- The back of a hand-held control for a shop display; it closes the housing and can be taken off for repairs.
- Datum: the housing's centre, z = 0 at the lid's outer face.
- Housing: outline 120 × 70 with 5 mm corner radii, its rim flat at z = 5.
- Four bosses, 106 × 56 apart, have pilot holes 10 deep for 2.9 × 9.5 tapping screws with heads 5.5 wide and 2.4 high.
- Screw heads must not touch the hand or scratch a counter.
- Extra-low voltage inside; light knocks and drops.
- Two a year.

Two lids a year don't pay for a mould, so the lid is printed in PETG, which takes a knock without cracking easily. It is a flat plate with the housing's outline, 5 mm thick to meet the rim.

That thickness comes from the screws. Each head sits in a counterbore 6.4 wide and 3 deep, 0.6 mm below the surface, with 2 mm of plastic under it. The screw then has 7.5 mm left for the boss, inside the 10 mm pilot. The holes are 3.4 mm, so the thread grips only the housing.

The outer edge has a 1 mm chamfer for the hand. The lid prints with its inner face down: counterbores and chamfer then face up and need no support, and the face against the rim comes out flat.

CAD program (OpenSCAD, mm):

```openscad
// Pendant lid.

$fn = 96;

CLEAR = 3.4;  // M3, ISO 273, medium
PENDANT_L = 120;
PENDANT_W = 70;
PENDANT_R = 5;
PENDANT_LID = 5;
PENDANT_SCREWS = [106, 56];

CHAMFER = 1;
HEAD_R = 3.2;
HEAD_DEPTH = PENDANT_LID - 2;
eps = 0.01;

module corner() {
    cylinder(h = CHAMFER, r1 = PENDANT_R - CHAMFER, r2 = PENDANT_R);
    translate([0, 0, CHAMFER])
        cylinder(h = PENDANT_LID - CHAMFER, r = PENDANT_R);
}

module plate() {
    hull()
        for (x = [-1, 1], y = [-1, 1])
            translate([x * (PENDANT_L / 2 - PENDANT_R), y * (PENDANT_W / 2 - PENDANT_R), 0])
                corner();
}

module screw_hole() {
    translate([0, 0, -eps]) {
        cylinder(h = PENDANT_LID + 2 * eps, d = CLEAR);
        cylinder(h = HEAD_DEPTH + eps, r = HEAD_R);
    }
}

module lid() {
    difference() {
        plate();
        for (x = [-1, 1], y = [-1, 1])
            translate([x * PENDANT_SCREWS[0] / 2, y * PENDANT_SCREWS[1] / 2, 0])
                screw_hole();
    }
}

lid();
```
